The vertical screw of a dispensing head hangs in a pair of angular-contact bearings. A cap below them must clamp their outer rings and carry the screw's downward pull.

- Datum: the lower face of the bearing pair, on the screw's axis.
- Bearings: 22 mm outside. The inner ring, 12.5 mm outside, turns and must not be touched.
- The housing's face is 1 mm below the datum, with four M4 threads on a 28 mm square. The cap must not bottom on it.
- The screw is 12 mm in diameter and turns inside the cap.
- A rubber buffer, 22 mm outside, 14 mm bore and 4 mm thick, is glued under the cap. The ball nut's 24 mm end, flush with the slide around it, strikes it, so screw heads must stay shallower than the buffer.
- Peak pull: 1,086 N downward.
- One per machine, 100 a year.

The cap works as a small plate loaded in the middle and held at its corners. I mill it from 6061-T6: a 38 mm square, 4.5 mm thick, with a round spigot on top.

The spigot is 1.5 mm high and the housing's face lies 1 mm below the bearings, so a 0.5 mm gap remains and the screws press only on the bearings. At 21.8 mm it enters the 22 mm seat freely. The 16 mm bore clears the screw by 2 mm all round and keeps the spigot off the inner ring.

At the peak pull, half the load bends the section beside the bore: 543 N x 8 mm on 22 x 4.5 mm gives about 60 N/mm². Each M4 screw carries 272 N of it.

Because of the gap, tightening the screws bends the plate too. A usual 3 N m, or 3,750 N a screw, would give about 800 N/mm² and bend it for good. So the screws get only 0.4 N m, with thread lock: about 500 N each, 2,000 N in all, which keeps the rings clamped against the pull. Even with the whole pull on top, 1,543 N x 8 mm gives about 166 N/mm², and this alloy yields at about 240 N/mm².

The holes are plain 4.5 mm. Button heads, 2.2 mm high, stay above the face of the 4 mm buffer. The cap is tumbled and anodised.

The part in CadQuery (millimetres):

```python
"""Z bearing cap. The origin is the brief's datum, but z points down: the spigot starts at z = 0 and the plate lies beyond it."""

import cadquery as cq

CAP = 38
CAP_T = 4.5
CAP_SPIGOT = 1.5
CAP_PLAY = 0.2
CAP_PITCH = 28
SMALL = dict(d=12, bearing=(8, 22, 7))
CLEAR = {3: 3.4, 4: 4.5, 5: 5.5, 6: 6.6, 8: 9, 10: 11}  # ISO 273 medium

screw = SMALL

d = screw["bearing"][1]
result = (
    cq.Workplane("XY", origin=(0, 0, CAP_SPIGOT))
    .rect(CAP, CAP)
    .extrude(CAP_T)
    .edges("|Z")
    .fillet(4)
    .union(cq.Workplane("XY").circle((d - CAP_PLAY) / 2).extrude(CAP_SPIGOT))
    .cut(cq.Workplane("XY").circle((screw["d"] + 4) / 2).extrude(CAP_SPIGOT + CAP_T))
    .cut(
        cq.Workplane("XY")
        .rarray(CAP_PITCH, CAP_PITCH, 2, 2)
        .circle(CLEAR[4] / 2)
        .extrude(CAP_SPIGOT + CAP_T)
    )
)
```
